At each front corner of a machine's sheet-metal hood, an upright joins the frame and carries equipment on two sides. Heights are from its foot.

- The foot stands on a frame bar 30 mm wide; the head meets another 643.5 mm higher. Both are welded.
- The outer face is welded to a 1.5 mm side sheet.
- Outer face: a monitor arm is fixed by two M5 screws at 153 and 353 mm, through 12 mm holes in the sheet. With a hand leaning on the screen, it applies 40 N·m outward.
- Inner face: a 1.15 kg light-curtain bar has two of its M4 fixings here, at 74 and 614 mm.
- The arm is fitted on one side only, but both corners take the same piece.
- The inside can't be reached after welding. Powder coated. 240 are needed each year.

Two opposite faces need threads, and neither can be reached from within. A 30 × 30 × 2 mm square tube in S235 gives flat faces for both, matches the frame bars in width, and is simply sawn to 643.5 mm.

The wall is too thin to tap, so the holes take blind rivet nuts set after coating: 7 mm holes for M5 on the outer face, 6 mm for M4 on the inner.

The arm's 40 N·m becomes a pair of 200 N forces on screws 200 mm apart. With both ends free to turn, the post bends by at most 40 / 0.6435 × 0.29 = 18 N·m, at the upper arm screw. The modulus there, less the hole, is about 1,500 mm³, so the stress is near 12 MPa.

All holes lie on the faces' centre lines. The post can therefore be turned half round for the other corner, where the side sheet hides the unused arm holes.

CAD program (build123d, mm):

```python
"""Hood post."""

from build123d import *

HEIGHT = 1930
SKIN = 1.5
RIVET_NUT = {4: (6, 9.5, 9), 5: (7, 11, 10), 6: (9, 12.5, 13)}  # hole, length as set, head
ROOF = HEIGHT - SKIN
BAR, BAR_WALL = 30, 2  # hood frame
CONSOLE_TOP = 1255
CURTAIN_Z = 1329
CURTAIN_PITCH = 540
ARM_Z = 1508
ARM_PITCH = 200
EAST = (1, 0, 0)
WEST = (-1, 0, 0)
UP = (0, 0, 1)
FROM_BASE = (Align.CENTER, Align.CENTER, Align.MIN)
SIDES = (-1, 1)
CUT = Mode.SUBTRACT


def boss(spots, way, d, length, mode=Mode.ADD):
    with Locations(*[Plane(p, z_dir=way) for p in spots]):
        Cylinder(d / 2, length, align=FROM_BASE, mode=mode)


def holes(spots, way, d, depth):
    boss(spots, way, d, depth, CUT)


def box_section(size, wall, plane):
    with BuildSketch(plane) as sketch:
        RectangleRounded(size, size, 2 * wall)
        RectangleRounded(size - 2 * wall, size - 2 * wall, wall, mode=CUT)
    return sketch.sketch


def hood_bar(length):
    with BuildPart() as bar:
        extrude(box_section(BAR, BAR_WALL, Plane.XY), length, UP)
    return bar.part


def curtain_screws():
    """Their heights above the ground on which the machine stands. The lowest is below this post's foot, the other two are in the post."""
    return [CURTAIN_Z + k * CURTAIN_PITCH for k in (-1, 0, 1)]


with BuildPart() as post:
    add(hood_bar(ROOF - BAR - CONSOLE_TOP))
    holes([(-BAR / 2, 0, ARM_Z - CONSOLE_TOP + s * ARM_PITCH / 2) for s in SIDES], EAST, RIVET_NUT[5][0], BAR_WALL)
    holes([(BAR / 2, 0, z - CONSOLE_TOP) for z in curtain_screws()[1:]], WEST, RIVET_NUT[4][0], BAR_WALL)

result = post.part
```
